The glazed doors of a machine guard hang on slotted aluminium posts. This part lies in a post's slot and gives the hinge screws their threads.

- Slot: mouth 8.2 mm wide between lips 4.5 mm thick. Behind them it is 20 mm wide down to a depth of 8 mm, then narrows at 45° a side to its floor at 12.25 mm.
- Hinges: 44 mm high, with middles at -240, 0 and 240 mm from the door's mid-height. Two of the five doors have only the outer two.
- Each hinge has two M5 x 16 countersunk screws on the slot's centre line, 13 mm above and below its middle. They pass a 6 mm leaf first.
- The slot is free for 335 mm up and down from mid-height, and ends on the table below. It can be entered only from the post's top, before the roof goes on.
- A door weighs about 2.5 kg, with its centre 162 mm from the hinge line.
- One design for all doors, 200 a year.

Up to six threads have to wait behind the slot's lips at the right heights. Loose nuts would each have to be found and lined up. One strip brings them all, and slides down the slot before the roof closes it.

With the hinges' threads alone, nothing holds the strip at its height: it sinks 335 - 262 = 73 mm, down to the table. So it has a seventh M5 thread, 120 mm above its middle, where no hinge covers it. An M5 x 8 set screw in it, tightened against the slot's floor through the mouth, holds the strip until the door hangs.

I use bright flat bar, 15 x 5 mm. Its back lies 9.5 mm deep, where the slot is still 17 mm wide, so it passes with 1 mm at each side. It bears on 3.4 mm of each lip. A screw has 16 - 6 - 4.5 = 5.5 mm left for it, enough to fill the whole 5 mm of thread.

The load is small: the door pulls at its top hinge with 2.5 x 9.81 x 162 / 480 = 8 N. S235 is ample.

The bar is sawn to 524 mm, from the top of the upper hinge to the foot of the lower one, then drilled and tapped M5 in a jig, and zinc-plated. Doors with two hinges leave the middle pair of threads empty.

The part in FreeCAD (millimetres):

```python
"""Hinge strip."""

import FreeCAD as App
import Part
from FreeCAD import Vector


def grid(us, vs):
    return [(u, v) for u in us for v in vs]


def both(size):
    return (-size, size)


LIP = 4.5
HINGE_H = 44
HINGE_HOLE_Z = 13
HINGE_PITCH = 240
HINGE_LEVELS = (-HINGE_PITCH, 0, HINGE_PITCH)
HOLD_LEVEL = HINGE_PITCH / 2  # a set screw here holds the strip until the door hangs


def make_hinge_strip():
    """It slides down slot I8, and takes the screws of all the hinges of a door.

    Drawn lying: x runs up the post from the door's mid-height, and z = 0 is the post's face.
    """
    length = 2 * HINGE_PITCH + HINGE_H
    strip = Part.makeBox(length, 15, 5, Vector(-length / 2, -7.5, -LIP - 5))
    holes = [
        Part.makeCylinder(2.5, 7, Vector(level + z, 0, -LIP - 6))
        for level, z in [*grid(HINGE_LEVELS, both(HINGE_HOLE_Z)), (HOLD_LEVEL, 0)]
    ]
    return strip.cut(holes)


result = make_hinge_strip()
Part.show(result)
```
